This small gear sits on a gearmotor's shaft and drives a 53-tooth spur wheel, module 2 and 20°, at 70 mm between centres. Distances run from the motor's mounting face. The shaft is 8 mm in diameter and 20 mm long, flatted to 7 mm from 5 mm outward. Around it the motor's boss stands 2.5 mm high in the 22 mm hole of a 5 mm plate, and the motor's screw heads reach out to 8 mm and leave 22.5 mm free between them. The wheel's teeth lie between 17 and 26 mm. A ball bearing of 12 × 21 × 5 mm, from 27 to 32 mm, is there to steady the gear's far end. Torque is 3 N m steady and 4.7 N m at most, at 60 rpm, in either direction and in grease. A rover has six such drives, so 18 are made a year.

Centre distance and module leave 17 teeth. At 4.7 N m they carry 276 N, about 50 MPa at the root over the 9 mm of contact, which C45 takes unhardened. The face is 10 mm wide, so it covers the wheel's 9 mm.

Torque passes through a broached D-shaped bore on the shaft's flat, because a set screw alone would work loose under reversals. The bore runs right through, as a broach needs. Its first 1.5 mm is opened to 8.5 mm, and the step behind it stops against the start of the flat and sets the depth. An M5 set screw in the 20 mm hub only keeps the gear there.

Beyond the teeth, a 14.5 mm shoulder meets the bearing's inner ring, and a 12.01 mm journal is pressed into it. Journal, rim and a 6 mm pilot hole, which guides the broach and leaves it the flat, are turned in one chucking, so the teeth run true when hobbed.

CAD program (build123d, mm):

```python
"""Pinion, about the z axis. z = 0 lies 14 mm behind the motor's mounting face, and z runs outward along the shaft."""

import math
from build123d import *

ON = (Align.CENTER, Align.CENTER, Align.MIN)
CUT = Mode.SUBTRACT
PLATE = 8  # sheet that carries the drive; z = 0 is its inner face
LEAD_IN = 0.4
MODULE = 2
PINION_TEETH = 17
BACKLASH = 0.1
MOTOR_SHAFT = 8
MOTOR_FLAT = 7
SHAFT_L, FLAT_L = 20, 15
AXLE_D = 12
JOURNAL_D = AXLE_D + 0.01  # m5: the tail bearing is pressed on
TAIL_BEARING_W = 5
FLANGE_T = 6
MOTOR_AT = PLATE + FLANGE_T
OUTER_BEARING_AT = 41
PINION_AT, PINION_FACE_AT, PINION_HUB_D, PINION_W, PINION_SHOULDER, PINION_MOUTH, SET_SCREW_AT = 17.5, 40, 20, 10, 14.5, 8.5, 26
FLAT_AT = MOTOR_AT + SHAFT_L - FLAT_L  # the pinion's D-shaped bore drives on the shaft's flat and stops on its step; the set screw only keeps it there
HUB_AT = 60


def teeth(count):
    """Involute spur teeth of 20 degrees, one of them on +x."""
    pitch_r = MODULE * count / 2
    base_r, root_r, tip_r = pitch_r * math.cos(math.radians(20)), pitch_r - 1.25 * MODULE, pitch_r + MODULE
    involute = lambda r: math.tan(math.acos(base_r / r)) - math.acos(base_r / r)
    half = lambda r: (math.pi * MODULE / 2 - BACKLASH) / (2 * pitch_r) + involute(pitch_r) - involute(max(r, base_r))
    at = lambda r, a: (r * math.cos(a), r * math.sin(a))
    start = max(base_r, root_r)
    radii = [start + (tip_r - start) * k / 4 for k in range(5)]
    edges = []
    for k in range(count):
        mid, step = 2 * math.pi * k / count, 2 * math.pi / count
        edges += [Edge.make_spline([Vector(at(r, mid + side * half(r))) for r in radii]) for side in (-1, 1)]
        edges.append(Edge.make_three_point_arc(*[at(tip_r, mid + side * half(tip_r)) for side in (-1, 0, 1)]))
        edges.append(Edge.make_three_point_arc(*[at(root_r, a) for a in (mid + half(start), mid + step / 2, mid + step - half(start))]))
        if start > root_r:
            edges += [Edge.make_line(at(root_r, mid + side * half(start)), at(start, mid + side * half(start))) for side in (-1, 1)]
    return Face(Wire(edges))


with BuildPart() as pinion:
    with Locations((0, 0, PINION_AT)):
        Cylinder(PINION_HUB_D / 2, PINION_FACE_AT - PINION_AT, align=ON)
        Cylinder(PINION_SHOULDER / 2, OUTER_BEARING_AT - PINION_AT, align=ON)
        Cylinder(JOURNAL_D / 2, OUTER_BEARING_AT + TAIL_BEARING_W - PINION_AT, align=ON)  # in the tail bearing
    chamfer(pinion.edges().group_by(Axis.Z)[-1], LEAD_IN)
    extrude(Pos(0, 0, PINION_FACE_AT) * teeth(PINION_TEETH), PINION_W, dir=(0, 0, -1))
    with BuildSketch(Plane.XY.offset(PINION_AT)):
        Circle(MOTOR_SHAFT / 2)
        with Locations((MOTOR_FLAT, 0)):
            Rectangle(MOTOR_SHAFT, MOTOR_SHAFT, mode=CUT)
    extrude(amount=HUB_AT, mode=CUT)
    with Locations((0, 0, PINION_AT)):
        Cylinder(PINION_MOUTH / 2, FLAT_AT - PINION_AT, align=ON, mode=CUT)
    chamfer(pinion.edges().group_by(Axis.Z)[0], LEAD_IN)
    with Locations(Plane.YZ.shift_origin((0, 0, SET_SCREW_AT))):
        Cylinder(5 / 2, PINION_HUB_D, align=ON, mode=CUT)  # tapped M5

result = pinion.part
```
